- Closes the radial hole through which crossed rollers are fed into a one-piece outer bearing ring, and carries the raceway across it.
- Datum: the axis of a 2 mm dowel that holds it, parallel to the bearing's axis and 36.5 mm from it; x points outward.
- Hole: 6.5 mm, from the ring's 61 mm bore (x = -6) to its 80 mm outside (x = 3.5), where a 90 degree countersink opens to 8.2 mm. Nothing may stand proud of the outside.
- Raceway: 90 degree groove for 4.5 mm rollers on a 60.5 mm circle, centred on the hole. No step is allowed at the joint.
- A roller may press with 2 kN at 45 degrees, so 1.4 kN outward.
- Grease inside; it must not seep out.
- It has to be clocked when fitted and drawn out for a rebuild.
- 3,000 a year.

No step at the joint means the groove can't be finished on the loose plug. It is turned from the ring's own kind of steel, 100Cr6, and rough grooved. The raceway is then ground with the plug pinned in its ring, and the two stay a pair.

Only the nose is hardened. The cross hole for the dowel stays soft, so one reamer can finish it through ring and plug together. The dowel is in double shear: 1,400 / (2 x 3.14) = 223 MPa, which a hardened pin bears.

The shank is 6.49 mm, 0.01 under its hole. A 7.2 mm conical head stops in the countersink 0.05 mm past its place, and the dowel draws it back into line. The outer end lies 0.25 mm below the ring's surface. Sealant goes on shank and head.

A slot 1.5 mm wide across the outer end shows how the groove lies. An M3 thread in its middle takes the puller.

Slot and dowel hole look the same after half a turn. A groove ground 0.01 mm off the plug's axis would, with the plug put back that way, meet the ring's with a 0.02 mm step. So the outer end has a 0.5 mm dot beside the slot, as deep as the slot and 2.5 mm from the middle. The dot faces the end where the dowel goes in, for reaming, for grinding and at every refit.

CAD program (FreeCAD, mm):

```python
"""Loading plug. Closes the loading hole and carries the raceway across it. X is radial; the origin is on its pin."""

import math
import FreeCAD as App
import Part
from FreeCAD import Vector

BODY_D = 80
EDGE = 0.3
M3 = 3
M3_DRILL = 2.5
ROLLER_PCD = 60.5
ROLLER_D = 4.5
RACE_DEPTH = ROLLER_D / math.sqrt(2)  # roller circle to the apex of either 90 degree groove
RACE_RELIEF = 0.7  # grinding relief and grease channel at the apex; narrow, so that both flanks bear along nearly the whole roller
OUTER_BORE = 61
PLUG_D = 6.5
PLUG_PLAY = 0.01
PLUG_SUNK = 0.25
PLUG_HEAD, PLUG_SINK, PLUG_STOP = 7.2, 8.2, 0.05  # its head stops in the countersink this far past its place, and the pin draws it back
PLUG_SLOT_W, PLUG_SLOT_DEPTH = 1.5, 0.4  # in line with the raceway, to clock it; an M3 thread takes the puller
PLUG_DOT_D, PLUG_DOT_AT = 0.5, 2.5  # a dot toward +z, where the dowel goes in, tells the plug from one turned half round
DOWEL_D = 2  # diameter, m6
PIN_PCD = 73
PLUG_IN, PLUG_OUT = (OUTER_BORE - PIN_PCD) / 2, (BODY_D - PIN_PCD) / 2 - PLUG_SUNK  # from its pin
PLUG_NECK = (BODY_D - PIN_PCD - PLUG_SINK + PLUG_D) / 2 + PLUG_STOP


def turned(points, center, axis):
    """A closed outline, turned all the way round an axis."""
    return Part.Face(Part.makePolygon(points + points[:1])).revolve(center, axis, 360)


shank, head_at = PLUG_D - PLUG_PLAY, PLUG_NECK + (PLUG_HEAD - PLUG_D) / 2
section = [
    Vector(PLUG_IN, 0, 0),
    Vector(PLUG_IN, shank / 2 - EDGE / 2, 0),
    Vector(PLUG_IN + EDGE / 2, shank / 2, 0),
    Vector(PLUG_NECK, shank / 2, 0),
    Vector(head_at, PLUG_HEAD / 2, 0),
    Vector(PLUG_OUT, PLUG_HEAD / 2, 0),
    Vector(PLUG_OUT, 0, 0),
]
plug = turned(section, Vector(0, 0, 0), Vector(1, 0, 0))

roller_at = (ROLLER_PCD - PIN_PCD) / 2
apex = roller_at + RACE_DEPTH
race = [
    Vector(roller_at, 0, RACE_DEPTH),
    Vector(apex - RACE_RELIEF / 2, 0, RACE_RELIEF / 2),
    Vector(apex, 0, RACE_RELIEF / 2),
    Vector(apex, 0, -RACE_RELIEF / 2),
    Vector(apex - RACE_RELIEF / 2, 0, -RACE_RELIEF / 2),
    Vector(roller_at, 0, -RACE_DEPTH),
]
plug = plug.cut(turned(race, Vector(-PIN_PCD / 2, 0, 0), Vector(0, 0, 1)))

slot_at = PLUG_OUT - PLUG_SLOT_DEPTH
plug = plug.cut(Part.makeBox(PLUG_SLOT_DEPTH, PLUG_SINK, PLUG_SLOT_W, Vector(slot_at, -PLUG_SINK / 2, -PLUG_SLOT_W / 2)))
plug = plug.cut(Part.makeCylinder(PLUG_DOT_D / 2, PLUG_SLOT_DEPTH, Vector(slot_at, 0, PLUG_DOT_AT), Vector(1, 0, 0)))

# the puller's thread runs out into the pin hole
plug = plug.cut(Part.makeCylinder(M3 / 2, PLUG_OUT - DOWEL_D / 2, Vector(DOWEL_D / 2, 0, 0), Vector(1, 0, 0)))
plug = plug.cut(Part.makeCylinder(M3_DRILL / 2, PLUG_OUT, Vector(0, 0, 0), Vector(1, 0, 0)))
plug = plug.removeSplitter()
plug = plug.cut(Part.makeCylinder(DOWEL_D / 2, 2 * PLUG_HEAD, Vector(0, 0, -PLUG_HEAD)))

result = plug
Part.show(result)
```
